The gripper's double-acting piston runs in a hard-anodised 18 mm bore at up to 8 bar, with a lift of 3.3 mm. Take the cylinder floor as datum, piston down.

- The floor is the lower stop. The upper stop is a flat face at 11.7, around the rod.
- The rod is 4.92 mm and guided above. It ends at 4.9 with an M2.5 thread; an M2.5 x 6 cap screw comes from below.
- Air enters through 1.2 mm holes in the bore wall, at heights 0.7 and 10.7. Neither may be shut at either end of the stroke.
- It carries a ring magnet, 12 x 9 x 1.2, for switches outside the bore. The ring's middle must stay between 3 and 11.5 over the whole stroke.
- Seals are standard O-rings, to bore and rod.

Assembly can't spend time on turning it to an angle. We build 1,500 a year.

Brass C360 leaves the magnet's field alone, doesn't gall in the anodised bore and turns quickly, so the piston is cut from bar. Everything on it is round, and it works at any angle.

The two stops fix its height: 11.7 − 3.3 = 8.4 mm. A boss 1.5 high meets the floor and leaves the lower air hole open. At the top, a low hub meets the upper face; the 17.8 mm land ends at height 10.0 there, just under the upper hole, and the crown above it is only 16 mm across, so air still gets in.

The land has 0.2 mm of play in the bore as machined and 0.17 mm once that is coated and honed, which leaves guiding to the rod. It carries a 15 x 1.5 O-ring. The rod sits in a socket 3.5 deep with a 5 x 1 O-ring, and the screw head is sunk in the boss.

The magnet is bonded in a groove open from below. Its middle travels from 5.2 to 8.5, within the switches' range.

CAD program (OpenSCAD, mm):

```openscad
// Piston. Its boss carries the ring magnet and stops on the cylinder's floor; its hub stops on the upper face, around the rod. Origin under the boss.

$fn = 96;
eps = 0.01;

CYLINDER_H = 18;
LEAD = 0.3;  // lead-in chamfer
SPIGOT_H = 3;
BORE_D = 18;
FLOOR = 3.3;
ROD_D = 5;
PISTON_GROOVE = [15.5, 2, 2.5];  // root diameter, width, height of its lower side
SOCKET_GROOVE = [6.5, 1.4, 6.1];
LIFT = 3.3;  // of the piston
PISTON_PLAY = 0.2;  // 0.17 of play in the coated bore, so that the rod guides it
PISTON_T = 5.2;
BOSS_H = 1.5;
HUB_D = 8;
HUB_H = 0.3;
SOCKET_DEPTH = 3.5;
CROWN_D = 16;  // leaves the upper air hole free at the top of the stroke
PISTON_HOLE_D = 2.7;
SEAT_D = 4.8;  // counterbore for the piston screw
SEAT_DEPTH = 3;
MAGNET_BORE = 9;
MAGNET_PLAY = 0.1;
MAGNET_GROOVE_D = 13.2;
MAGNET_SEAT_Z = 5.8;  // the ring's middle runs from 5.2 to 8.5 above the cylinder's floor
BOSS_D = MAGNET_BORE - MAGNET_PLAY;
PISTON_H = CYLINDER_H - SPIGOT_H - FLOOR - LIFT;
CROWN_Z = PISTON_H - HUB_H;

r = (BORE_D - PISTON_PLAY) / 2;
top = BOSS_H + PISTON_T;
socket = ROD_D / 2;

module body_profile() {
    polygon([
        [SEAT_D / 2 + LEAD, 0],
        [BOSS_D / 2 - LEAD, 0],
        [BOSS_D / 2, LEAD],
        [BOSS_D / 2, MAGNET_SEAT_Z],
        [MAGNET_GROOVE_D / 2, MAGNET_SEAT_Z],
        [MAGNET_GROOVE_D / 2, BOSS_H],
        [r - LEAD, BOSS_H],
        [r, BOSS_H + LEAD],
        [r, top - LEAD],
        [r - LEAD, top],
        [CROWN_D / 2, top],
        [CROWN_D / 2, CROWN_Z],
        [HUB_D / 2, CROWN_Z],
        [HUB_D / 2, PISTON_H],
        [socket + LEAD, PISTON_H],
        [socket, PISTON_H - LEAD],
        [socket, PISTON_H - SOCKET_DEPTH],
        [PISTON_HOLE_D / 2, PISTON_H - SOCKET_DEPTH],
        [PISTON_HOLE_D / 2, SEAT_DEPTH],
        [SEAT_D / 2, SEAT_DEPTH],
        [SEAT_D / 2, LEAD]
    ]);
}

module piston() {
    rotate_extrude()
        difference() {
            body_profile();
            translate([PISTON_GROOVE[0] / 2, PISTON_GROOVE[2]])
                square([r - PISTON_GROOVE[0] / 2 + eps, PISTON_GROOVE[1]]);
            translate([0, SOCKET_GROOVE[2]])
                square([SOCKET_GROOVE[0] / 2, SOCKET_GROOVE[1]]);
        }
}

piston();
```
